This double gear makes the second and third shafts of a small greased gearbox in an indoor display figure. The same part is used twice, so 16,000 a year.

It spins on a fixed 2 mm steel pin. Each mating gear is 18 mm away. It is driven by a 12-tooth pinion, module 0.5, 20 degrees, profile shift +0.35, and has to drive a 60-tooth wheel of module 0.5, shift -0.35, at one fifth of its own speed. Its own driven stage is also 5 to 1.

Heights from its underside: the driving pinion covers at least 0 to 2.7 mm; the wheel that it drives lies between 3.0 and 6.0 mm. Another gear on the same pin starts at 6.1. Torque is about 37 N mm in running and 80 for a moment when the overload clutch jumps. Quiet running matters.

Both ratios and the module are set by the mates, so the choices left are material, widths and tooth form. Acetal runs quietly on a steel pin with grease, and moulding makes both rows of teeth in one piece, all in one mould half.

The wheel has 60 teeth with a shift of -0.35, the pinion 12 with +0.35. Without shift, 12 teeth would be undercut; the opposite shifts keep the centres at 18 mm.

The wheel is 2.5 mm wide and stays 0.5 mm below the next one. The pinion continues to 6.0 mm, just under the neighbour on the pin. The bore is 2.1 mm, which leaves 1.5 mm of material under the pinion's teeth.

At 80 N mm the pinion tooth carries 27 N over 3 mm, about 55 MPa at its root. That is close to acetal's limit, but lasts only for the jump; running gives about 25 MPa. Each root has a 0.19 mm radius.

The model, in FreeCAD:

```python
"""Cluster gear."""

import math
import FreeCAD as App
import Part
from FreeCAD import Vector

FINE = 0.5
PINION_TEETH = 12
WHEEL_TEETH = 60
SHIFT = 0.35
ROOT_R = 0.38  # at the foot of each tooth, in modules
GEAR_BORE = 2.1
CLUSTER_W = 2.5
CLUSTER_PINION = 3.5


def polar(radius, angle):
    return Vector(radius * math.cos(math.radians(angle)), radius * math.sin(math.radians(angle)), 0)


def toothed(module, teeth, shift, width):
    """A spur gear: 20 degrees, a tooth on +x, each tooth 0.05 thinner than its share."""
    pitch, pressure = module * teeth / 2, math.radians(20)
    base, root, tip = pitch * math.cos(pressure), pitch - module * (1.25 - shift), pitch + module * (0.95 + shift)

    def half(radius):
        roll = math.acos(min(base / radius, 1))
        thick = module * (math.pi / 2 + 2 * shift * math.tan(pressure)) - 0.05
        return math.degrees(thick / (2 * pitch) + math.tan(pressure) - pressure - math.tan(roll) + roll)

    edges, radii = [], (root, (root + tip) / 2, tip)
    for turn in (360 * k / teeth for k in range(teeth)):
        up, down = ([polar(r, turn + way * half(r)) for r in radii] for way in (-1, 1))
        edges += [
            Part.Arc(*up).toShape(),
            Part.LineSegment(up[2], down[2]).toShape(),
            Part.Arc(*down[::-1]).toShape(),
            Part.LineSegment(down[0], polar(root, turn + 360 / teeth - half(root))).toShape(),
        ]
    solid = Part.Face(Part.Wire(edges)).extrude(Vector(0, 0, width))
    corners = [
        e for e in solid.Edges
        if abs(e.CenterOfMass.z - width / 2) < 1e-3
        and math.hypot(e.CenterOfMass.x, e.CenterOfMass.y) < radii[1]
    ]
    return solid.makeFillet(ROOT_R * module, corners)


wheel_w = CLUSTER_W
module = FINE
pinion_w = CLUSTER_PINION

wheel = toothed(FINE, WHEEL_TEETH, -SHIFT, wheel_w)
pinion = toothed(module, PINION_TEETH, SHIFT, wheel_w + pinion_w)
gear = wheel.fuse(pinion).removeSplitter()
gear = gear.cut(Part.makeCylinder(GEAR_BORE / 2, wheel_w + pinion_w + 2, Vector(0, 0, -1)))

result = gear
Part.show(result)
```
